One arm carries the tilting spindle of a five-axis router. The datum is the tilt axis on the arm's spindle-side face. The head's top plate lies 295 mm above, and the router's table may come within 94 mm below. A reducer sits on the axis: flange 147 mm, body 115 mm passing through, 12 M5 screws on a 132 mm circle, and an output face 25 mm ahead of its seat that must stand 8 mm proud.

An 80 mm square motor lies behind, 165 mm up, its tail ending 14.5 mm behind the datum face. Two 12 mm ribs stiffen the back at ±76 mm, two knees brace the front at the top, and leads cross 252 mm up. A home switch and two stop pins sit 83 mm from the axis; the spindle swings 120° each way. Four M5 screws hold the motor's plate, 104 mm apart across and 60 mm in height about the motor's axis. A sheet cover takes two M5 screws in each side of the arm, 40 mm below the tilt axis and 210 mm above it. The tool sees 250 N along the axis, 315 mm below it. The sweep allows 190 mm of width; 12 a year.

The arm hangs from a moving ram, so I mill it from aluminium 6061-T6: 170 × 375 × 30 mm. The same blank in steel would weigh 15 kg, against 5.2 kg.

The reducer sits in a recess 148 mm across and 17 mm deep, which puts its output 8 mm proud and leaves 13 mm for the M5 threads. The 170 mm width leaves 11 mm beside the recess. The plate ends 80 mm below the axis, 14 mm clear of the table.

Alone, a plain 30 mm plate would let the tool move F(610³ − 315³)/3EI = 0.62 mm. The ribs must make a channel of it, so it has four M6 screw places for each. An 88 mm square pocket, 17 mm deep, clears the motor's tail by 1.5 mm.

Four M10 threads and two dowels in the top edge meet the head plate. A 26 mm port passes the leads.

CAD program (build123d, mm):

```python
"""Arm plate. The origin is the datum, on the tilt axis in the spindle-side face; y points up and z toward the spindle."""

import math
from build123d import *

B_SWING = 120
STOP_SPARE = 3  # the hard stops lie so many degrees beyond the spindle's swing
SENSOR_D = 12
DOWEL = 6
WAVE = dict(od=147, flange=11, circle=132, body=115, depth=32.5, face=25, bore=36, shaft=44, out=97, out_circle=72, end=54, end_circle=45, end_z=39.5)  # hollow unit size 32
WAVE_SCREWS = 12
B_CENTRES = 165
HEAD_PLATE = 20
ARM_WIDTH = 170
ARM_THICK = 30
B_DROP = 315
ARM_END = 80
ARM_HEIGHT = B_DROP - HEAD_PLATE
ARM_SCREWS, ARM_DOWELS, ARM_COVER_SCREWS = [-65, -20, 20, 65], [-42, 42], (-40, 210)
KNEE_SCREW = 30
ARM_RIB_Y = 76
ARM_RIB_SCREWS = (35, 100, 170, 235)
RIB_SINK = 12
WAVE_SINK = 17
ARM_PORT = 26
ARM_PORT_Z = 252
B_PIN, B_PIN_LENGTH, B_PIN_OUT, B_PIN_R, B_HOME = 10, 18, 7, 83, 45  # a pin that turns with the spindle is home flag, and meets the arm's two stop pins
B_STOP = B_SWING + STOP_SPARE + 2 * math.degrees(math.asin(B_PIN / 2 / B_PIN_R))
WAVE_RECESS = WAVE["od"] + 1
B_POSTS = (104, 60)
B_POCKET, B_POCKET_R, B_POCKET_DEPTH = 88, 12, 17
COARSE = {3: 0.5, 4: 0.7, 5: 0.8, 6: 1, 8: 1.25, 10: 1.5, 16: 2}
TAP_DRILL = {3: 2.5, 4: 3.3, 5: 4.2, 6: 5, 8: 6.8, 10: 8.5, 16: 14}
CLEARANCE = {3: 3.4, 4: 4.5, 5: 5.5, 6: 6.6, 8: 9, 10: 11, 16: 17.5}
COUNTERBORE = {5: 10, 6: 11, 8: 15, 10: 18}
LEAD_IN = 0.5
BELOW = (Align.CENTER, Align.CENTER, Align.MAX)
UP = (0, 0, 1)
DOWN = (0, 0, -1)
REAR = (0, 1, 0)


def facing(point, normal, across=None):
    """A place on a face: its z points out of the material."""
    return Plane(origin=point, z_dir=normal, x_dir=across).location


def spots(points, z, normal=UP):
    return [facing((x, y, z), normal) for x, y in points]


def grid(dx, dy, x=0, y=0):
    return [(x + i * dx / 2, y + j * dy / 2) for i in (-1, 1) for j in (-1, 1)]


def polar(radius, angle):
    return radius * math.cos(math.radians(angle)), radius * math.sin(math.radians(angle))


def ring(diameter, count, start=0, x=0, y=0):
    return [(x + u, y + v) for u, v in (polar(diameter / 2, start + 360 * k / count) for k in range(count))]


def drill(places, diameter, depth):
    with Locations(*places):
        Cylinder(diameter / 2, depth, align=BELOW, mode=Mode.SUBTRACT)


def tap_blind(places, size, depth):
    drill(places, size, depth)
    drill(places, TAP_DRILL[size], depth + 3 * COARSE[size])


def counterbore(places, size, sink, depth):
    drill(places, CLEARANCE[size], depth)
    drill(places, COUNTERBORE[size], sink)


def lead_in(place, diameter):
    with Locations(place):
        Cone(diameter / 2, diameter / 2 + LEAD_IN, LEAD_IN, align=BELOW, mode=Mode.SUBTRACT)


RIB_HOLES, KNEE_HOLES = ([(s * ARM_RIB_Y, y) for s in (-1, 1) for y in ys] for ys in (ARM_RIB_SCREWS, [ARM_HEIGHT - KNEE_SCREW]))
B_SENSOR, B_STOPS = polar(B_PIN_R, B_HOME - 90), [polar(B_PIN_R, s * B_STOP - 90) for s in (-1, 1)]

with BuildPart() as arm:
    with Locations((0, -ARM_END)):
        Box(ARM_WIDTH, ARM_END + ARM_HEIGHT, ARM_THICK, align=(Align.CENTER, Align.MIN, Align.MAX))
    drill([Pos()], WAVE_RECESS, WAVE_SINK)
    drill([Pos()], WAVE["body"], ARM_THICK)
    lead_in(Pos(0, 0, -WAVE_SINK), WAVE["body"])
    drill(spots(ring(WAVE["circle"], WAVE_SCREWS), -WAVE_SINK), 5, ARM_THICK - WAVE_SINK)
    drill([Pos(*B_SENSOR)], SENSOR_D, ARM_THICK)
    drill([Pos(0, ARM_PORT_Z)], ARM_PORT, ARM_THICK)
    drill(spots(B_STOPS, 0), B_PIN, B_PIN_LENGTH - B_PIN_OUT + 1)
    counterbore(spots(RIB_HOLES, 0) + spots(KNEE_HOLES, -ARM_THICK, DOWN), 6, RIB_SINK, ARM_THICK)
    with BuildSketch(Plane.XY.offset(-ARM_THICK)):  # room for the motor's tail
        with Locations((0, B_CENTRES)):
            RectangleRounded(B_POCKET, B_POCKET, B_POCKET_R)
    extrude(amount=B_POCKET_DEPTH, mode=Mode.SUBTRACT)
    tap_blind(spots(grid(*B_POSTS, 0, B_CENTRES), -ARM_THICK, DOWN), 5, 13)
    tap_blind([facing((x, ARM_HEIGHT, -ARM_THICK / 2), REAR) for x in ARM_SCREWS], 10, 23)
    drill([facing((x, ARM_HEIGHT, -ARM_THICK / 2), REAR) for x in ARM_DOWELS], DOWEL, 11)
    tap_blind([facing((s * ARM_WIDTH / 2, y, -ARM_THICK / 2), (s, 0, 0)) for s in (-1, 1) for y in ARM_COVER_SCREWS], 5, 10)

result = arm.part
```
